The warning light of a delivery robot stands on a glass-fibre tube, 7 mm outside and 4 mm inside, and this piece joins the tube to a plastic foot. The foot's top face is the datum: below it is a socket 11.2 mm wide and 23 mm deep, with a 22 mm rim. The light's 2 mm lead comes up through the socket into the tube. From 13 mm above the datum the lid's edge passes 11 mm from the axis, and must not be touched. A branch may catch the mast's top, 587 mm above the datum, with 10 N. It stands in all weathers. One per robot, 80 a year.

The bending is greatest where the spigot enters the foot: 10 N x 587 mm = 5.9 N·m. With 11 mm outside and a 5 mm bore for the lead, the stress is 5,900 / 125 = 47 MPa. That is easy for 6061 and too much for a printed stub, so the ferrule is turned from bar and painted black.

The spigot is 22 mm long, and is glued into the socket with a gap of 0.1 mm all round. Above it the body is 14 mm across, which makes a shoulder on the foot and still clears the lid by 4 mm.

The tube is glued 45 mm deep into a 7.1 mm bore, more than six diameters, so the bond line sees little prying. It stands on a step, where the bore narrows to 5 mm.

Over the last 14 mm the outside drops to 10 mm. With a wall of only 1.45 mm this neck is a fifth as stiff as the body, but still some six times as stiff as the tube, so the tube does bend over its mouth, with 10 N x 510 mm / 30 mm³ = 170 MPa. Pultruded glass fibre bears that, but a sharp corner would work into it, and the bore's mouth is drawn sharp: its edge must be rounded to 0.5 mm before the part is made.

CAD program (FreeCAD, mm):

```python
"""Mast ferrule."""

import FreeCAD as App
import Part
from FreeCAD import Vector

LEAD_IN = 0.4
MAST_D = 7
FERRULE_L = 77
FERRULE_D = 14
FERRULE_SPIGOT = 11
FERRULE_SPIGOT_L = 22
MAST_SEAT = 45
FERRULE_NECK = 14
FERRULE_TIP = 10
FERRULE_BORE = 5
BOND = 0.1


def turned(*outline):
    """A body revolved about z from (diameter, z) corners, listed outward and up."""
    points = [Vector(d / 2, 0, z) for d, z in outline]
    half = Part.Face(Part.makePolygon(points + points[:1]))
    return half.revolve(Vector(0, 0, 0), Vector(0, 0, 1), 360)


seat, bore = FERRULE_L - MAST_SEAT, MAST_D + BOND
ferrule = turned((FERRULE_BORE, -FERRULE_SPIGOT_L),
                 (FERRULE_SPIGOT - 2 * LEAD_IN, -FERRULE_SPIGOT_L), (FERRULE_SPIGOT, -FERRULE_SPIGOT_L + LEAD_IN),
                 (FERRULE_SPIGOT, 0), (FERRULE_D, 0),
                 (FERRULE_D, FERRULE_L - FERRULE_NECK), (FERRULE_TIP, FERRULE_L - FERRULE_NECK + 3), (FERRULE_TIP, FERRULE_L),
                 (bore, FERRULE_L), (bore, seat), (FERRULE_BORE, seat))

result = ferrule
Part.show(result)
```
